A robot's lifting column, an octagonal tube 220 mm across its flats, needs a foot that joins it to the steel chassis plate and seats the lift screw's bearing; 75 are made a year. From the column's axis, the chassis has M10 threads at ±70 and ±123 mm, the tube has M8 threads in its end at ±94 and ±94 mm, the bearing has a 57 mm body reaching 18 mm below its flange and four M6 screws on a 72 mm circle, two polyurethane buffers with M6 studs stand at ±70 mm on the 123 mm axis, and two M8 rope studs pass through at ±63.6 mm on the other, over 22 mm holes in the chassis that leave room for their nuts. The foot must drop through a 280 mm square opening and carry 500 N m of tilting, up to 8 kN of screw thrust downward and 490 N of pull on each rope.

Everything meets on one plate, so its flatness and the places of its holes set how upright the column stands. It is a 270 mm square of 20 mm 6061, laser cut as a blank, then milled and drilled from the underside in one clamping, so that bearing seat and tube screws share a datum.

The chassis screws lie outside the tube, where they can be tightened with the column standing. Across their narrow pitch, 500 N m gives 500 / 0.14 = 3.6 kN on a pair, or 1.8 kN per M10.

The tube's M8 screws come from below in counterbores 9 mm deep, so the plate still lies flat and 11 mm stays under each head. Twenty millimetres also houses the bearing's 18 mm body. The M6 holes are tapped through, and the rope studs get plain holes so that nuts can set them from beneath. Seat and threads are masked when it is anodised.

CAD program (FreeCAD, mm):

```python
"""Column base."""

import math

import FreeCAD as App
import Part
from FreeCAD import Vector

BASE_W, BASE_T, BASE_BOLTS = 270, 20, (140, 246)
PORT_WALL = 14
OUTER_DIAGONAL = 140
BUFFER_R = 70
THRUST_BODY, THRUST_PCD = 57, 72
SHEAVE_D = 90
SHEAVE_Y = 45
CLEARANCE = {3: 3.4, 4: 4.5, 5: 5.5, 6: 6.6, 8: 9, 10: 11}
COUNTERBORE = {3: 6, 4: 8, 5: 10, 6: 11, 8: 13.5, 10: 18}
UP = Vector(0, 0, 1)
DOWN = Vector(0, 0, -1)


def sin(degrees):
    return math.sin(math.radians(degrees))


def cos(degrees):
    return math.cos(math.radians(degrees))


def circle(pcd, count, z=0, start=0):
    return [Vector(pcd / 2 * cos(start + k * 360 / count), pcd / 2 * sin(start + k * 360 / count), z) for k in range(count)]


def corners(width, length, z=0):
    return [Vector(a * width / 2, b * length / 2, z) for a in (-1, 1) for b in (-1, 1)]


def clear(m, points, along, depth, sunk=0):
    holes = [Part.makeCylinder(CLEARANCE[m] / 2, depth + 1, p - along * 0.5, along) for p in points]
    if sunk:
        holes += [Part.makeCylinder(COUNTERBORE[m] / 2, sunk + 0.5, p - along * 0.5, along) for p in points]
    return holes


def tapped(m, points, along, thread):
    return [Part.makeCylinder(m / 2, thread + 1, p - along * 0.5, along) for p in points]


def rope_ends(z):
    return circle(2 * math.hypot(SHEAVE_D / 2, SHEAVE_Y), 2, z)


def ports(diagonal, z):
    return circle(2 * diagonal - PORT_WALL, 4, z, 45)


def buffers(z):
    return circle(2 * BUFFER_R, 2, z, 90)


BASE_TOP_HOLES = (clear(10, corners(*BASE_BOLTS, BASE_T), DOWN, BASE_T) + tapped(6, circle(THRUST_PCD, 4, BASE_T, 0) + buffers(BASE_T), DOWN, BASE_T)
                  + clear(8, rope_ends(BASE_T), DOWN, BASE_T))
BASE_UNDER_HOLES = clear(8, ports(OUTER_DIAGONAL, 0), UP, BASE_T, sunk=9)

base = Part.makeBox(BASE_W, BASE_W, BASE_T, Vector(-BASE_W / 2, -BASE_W / 2, 0))
base = base.makeFillet(12, [e for e in base.Edges if abs(e.CenterOfMass.z - BASE_T / 2) < 0.01])
base = base.cut(Part.makeCylinder(THRUST_BODY / 2, BASE_T + 1, Vector(0, 0, -0.5)))
base = base.cut(BASE_TOP_HOLES + BASE_UNDER_HOLES)

result = base
Part.show(result)
```
